By hand, a breaker's 20 mm camshaft is charged through 188 degrees against up to 31 N m, in about eight lever strokes of 24 degrees; this wheel takes the strokes, carries the roller that a prop then stops with some 190 N, and signals "charged". Along the shaft from the flywheel's face lie the stop roller at 6 to 14 mm, the driving pawl at 17 to 25, the holding pawl at 21 to 29, a feeler at 31 to 38 and a bearing boss at 39. Seen from that boss, angles count anticlockwise and the wheel turns clockwise. A 6 mm spring pin through hub and shaft, 9 mm from the flywheel's face and at 90 degrees as charging starts, joins the two. As charging starts, the pawls take tooth faces at 306 (driving) and 78 degrees, about 44 mm out; once charged, the stop roller stands 32 mm from the axis at 162 degrees, the feeler's nose, of 4 mm radius, drops from 35 mm (its centre) to 21.6 at 347 degrees, and further strokes must do nothing. Yearly need: 600.

Teeth, stop roller and signal cam must agree in angle, so one wheel carries all three.

Thirty teeth give 12 degrees each, two for every stroke. They are 5 mm high on a radius of 46 mm, with radial faces that take 31 N m/44 mm = 0.7 kN from a pawl. The rim is 14 mm wide, as the two pawls run in planes 4 mm apart.

Three tooth gaps are filled over the first 4 mm of that width. They come to the driving pawl when the springs are charged, so it slides over them and the lever can't force the roller against the prop. The holding pawl runs 1 mm clear of this shroud.

Beside the teeth a disc of 31 mm radius carries the feeler, and a notch lets it drop by 13 mm. The roller's stud has an 8 mm seat in the other face. The hub on that side is 32 mm across and stays 8 mm inside the roller.

A turned blank of 16MnCr5 is milled, then case-hardened against wear from the pawls, and its bore is ground.

The part in build123d (millimetres):

```python
"""Ratchet wheel. Ratchet, carrier of the stop roller, and the notched cam into which the feeler drops when the springs are charged.

Then the driving pawl idles on a shroud beside three of the teeth, and the charging lever can't force the roller against the prop.

z = 0 is the toothed rim's face towards the flywheel, 16 mm from the flywheel's own. The wheel is drawn as charging starts, so roller and notch stand 188 degrees before their charged places."""

from math import acos, atan2, cos, degrees, dist, hypot, radians, sin, tan
from build123d import *

def polar(r, angle, at=(0, 0)):
    return (at[0] + r * cos(radians(angle)), at[1] + r * sin(radians(angle)))


def heading(a, b):
    return degrees(atan2(b[1] - a[1], b[0] - a[0])) % 360


END_PLAY = 0.5
CUTTER_R, ROOT_R = 4.5, 1  # in a corner of the feeler's notch, and at the foot of the hub
HAND = (-20, 276)
FLAG = (8, 124)
PLATE_T = 5
RIGHT_X = 398
CAM_BEARING_L = 12
CAM_BEARING_X = RIGHT_X + PLATE_T - CAM_BEARING_L
CAM, CAM_D, CAM_HUB = (-36, 122), 20, 32
CHARGED = 188
HUB_L = 14
RATCHET_X, RATCHET_T, RATCHET_TEETH, RATCHET_R, RATCHET_ROOT = 368, 14, 30, 46, 41
HOLD_TOOTH = 78
SHROUD_T, SHROUDED = 4, range(3, 6)  # counted from the holding pawl: the teeth that come to the driving pawl when the springs are charged
PAWL_NOSE_R = 1.7
FEELER_R = 24
FEELER_AT = 235
FEELER_SWING = 38
NOSE_R = 4
STOP_ROLLER_R = 32
STOP_AT = heading(CAM, HAND) + degrees(acos(STOP_ROLLER_R / dist(CAM, HAND)))  # the stop roller, charged
STOP_ROLLER = polar(STOP_ROLLER_R, STOP_AT + CHARGED, CAM)
CUT = Mode.SUBTRACT
FAR = 600


def outline(corners):
    """A face through corners (x, y) or (x, y, radius)."""
    edges, ends = [], []
    for before, here, after in zip([corners[-1], *corners], corners, [*corners[1:], corners[0]]):
        p = Vector(here[:2])
        if len(here) < 3:
            ends.append((p, p))
            continue
        a, b = (Vector(before[:2]) - p).normalized(), (Vector(after[:2]) - p).normalized()
        half = acos(a.dot(b)) / 2
        ends.append((p + a * (here[2] / tan(half)), p + b * (here[2] / tan(half))))
        edges.append(Edge.make_three_point_arc(ends[-1][0], p + (a + b).normalized() * (here[2] / sin(half) - here[2]), ends[-1][1]))
    edges += [Edge.make_line(a[1], b[0]) for a, b in zip(ends, [*ends[1:], ends[0]]) if (a[1] - b[0]).length > 1e-6]
    return Face(Wire(edges))


def disc(d, at=(0, 0)):
    return Pos(*at) * Face(Wire.make_circle(d / 2))


def layer(sketch, z0, z1, mode=Mode.ADD, plane=Plane.XY):
    """Extrudes a sketch between two heights over a plane."""
    extrude(plane.offset(z0) * sketch, amount=z1 - z0, dir=plane.z_dir, mode=mode)


def boss(d, z0, z1, at=(0, 0), mode=Mode.ADD, plane=Plane.XY):
    layer(disc(d, at), z0, z1, mode, plane)


def holes(d, places=((0, 0),), z0=-FAR, z1=FAR, plane=Plane.XY):
    for at in places:
        boss(d, z0, z1, at, CUT, plane)


def cross_hole(d, z, angle=90):
    holes(d, plane=Plane((0, 0, z), z_dir=(*polar(1, angle), 0)))


def turn(profile, mode=Mode.ADD, place=Location()):
    """Revolves corners (r, z) or (r, z, radius) about z."""
    revolve(place * (Plane.XZ * outline(profile)), Axis.Z.located(place), mode=mode)


def from_(origin, *points):
    """Places in the product, seen from a piece's own origin."""
    return [(p[0] - origin[0], p[1] - origin[1], *p[2:]) for p in points]


def cam_hub(length=HUB_L):
    """A hub below z = 0, blended into the face on which it stands."""
    r = CAM_HUB / 2
    turn([(0, -length), (r, -length), (r, 0, ROOT_R), (r + ROOT_R + 0.1, 0), (r, 1), (0, 1)])


FEELER_RIDING, FEELER_DROPPED = from_(CAM, *(polar(FEELER_R, FEELER_AT - swing, FLAG) for swing in (0, FEELER_SWING)))
FEELER_CAM_R = hypot(*FEELER_RIDING) - NOSE_R
RATCHET_L = CAM_BEARING_X - END_PLAY - RATCHET_X

floor, notch = hypot(*FEELER_DROPPED) - NOSE_R, heading((0, 0), FEELER_DROPPED) + CHARGED
teeth = [(*polar(r, HOLD_TOOTH + 360 * k / RATCHET_TEETH), edge) for k in range(RATCHET_TEETH) for r, edge in ((RATCHET_R, 0.3), (RATCHET_ROOT, PAWL_NOSE_R - 0.1))]
with BuildPart() as wheel:
    layer(outline(teeth), 0, RATCHET_T)
    layer(outline([corner for n, corner in enumerate(teeth) if not (n % 2 and n // 2 in SHROUDED)]), 0, SHROUD_T)
    boss(2 * FEELER_CAM_R, RATCHET_T, RATCHET_L)
    layer(Rot(0, 0, notch) * outline([(floor, -10, CUTTER_R), (36, -17), (36, 40), (floor + 4, 30), (floor, 6, 6)]), RATCHET_T, RATCHET_L, CUT)
    fillet(wheel.faces().filter_by(Axis.Z).sort_by(Axis.Z)[-2].inner_wires()[0].edges(), ROOT_R / 2)
    cam_hub()
    holes(CAM_D)
    holes(8, from_(CAM, STOP_ROLLER), z1=RATCHET_T - 1)
    cross_hole(6, -HUB_L / 2)

result = wheel.part
```
